Please design the cutting blade for a robotic mower. Three of them swing freely on a disc that turns at 3,000 rpm. They fly outward to cut and must fold back when they hit a stone.

Each hangs on a screw with a 6 mm shoulder, 82 mm from the disc's axis. The gap between screw head and disc is 1.3 mm. The disc's edge is at 90 mm. The guard's wall starts 120 mm from the axis, and I want at least 5 mm of air to it. The cut must be at least 190 mm wide.

The motor has about 60 W, so keep blades light and sharp. The disc can run either way round. They work in wet grass, and owners replace them as wear parts. First fitting takes 120,000 a year; spares come on top.

Thin, hard and rustproof: that points to stainless 420, blanked flat, hardened, then ground.

The blade is 35 × 18 × 0.6 mm with its hole 8.5 mm from one end. It reaches 26.5 mm beyond the pivot, so its corners sweep a radius of 109 mm. That cuts 218 mm wide and leaves 11 mm to the guard.

It weighs about 2.6 g. At 3,000 rpm its pull is 0.0026 kg × 0.091 m × (314/s)² = 23 N, only a few MPa across the metal beside the hole.

The hole is 6.3 mm on the 6 mm shoulder, and 0.6 mm of steel in a 1.3 mm gap leaves 0.7 mm, so dirt doesn't stop it swinging.

Both long edges are ground at 20° down to a land of 0.05 mm. When one side is dull, reversing the disc brings the other into use.

CAD program (CadQuery, mm):

```python
"""Blade. The origin is at the hole's centre, 82 mm from the disc's axis, on the face toward the screw head; x points outward and z toward the disc."""

import math
import cadquery as cq

BLADE_L, BLADE_W, BLADE_T, BLADE_EYE, BLADE_BEVEL = 35, 18, 0.6, 8.5, 20
BLADE_HOLE, BLADE_LAND = 6.3, 0.05

run = (BLADE_T - BLADE_LAND) / math.tan(math.radians(BLADE_BEVEL))

bevels = (
    cq.Workplane("YZ")
    .workplane(offset=-20)
    .polyline([
        (BLADE_W / 2, BLADE_LAND),
        (BLADE_W / 2 + 1, BLADE_LAND),
        (BLADE_W / 2 + 1, BLADE_T),
        (BLADE_W / 2 - run, BLADE_T),
    ])
    .close()
    .extrude(60)
    .mirror("XZ", union=True)
)

blade = (
    cq.Workplane("XY")
    .center(BLADE_L / 2 - BLADE_EYE, 0)
    .rect(BLADE_L, BLADE_W)
    .extrude(BLADE_T)
    .edges("|Z")
    .fillet(0.5)
    .faces(">Z")
    .workplane(origin=(0, 0, 0))
    .hole(BLADE_HOLE)
    .cut(bevels)
)

result = blade
```
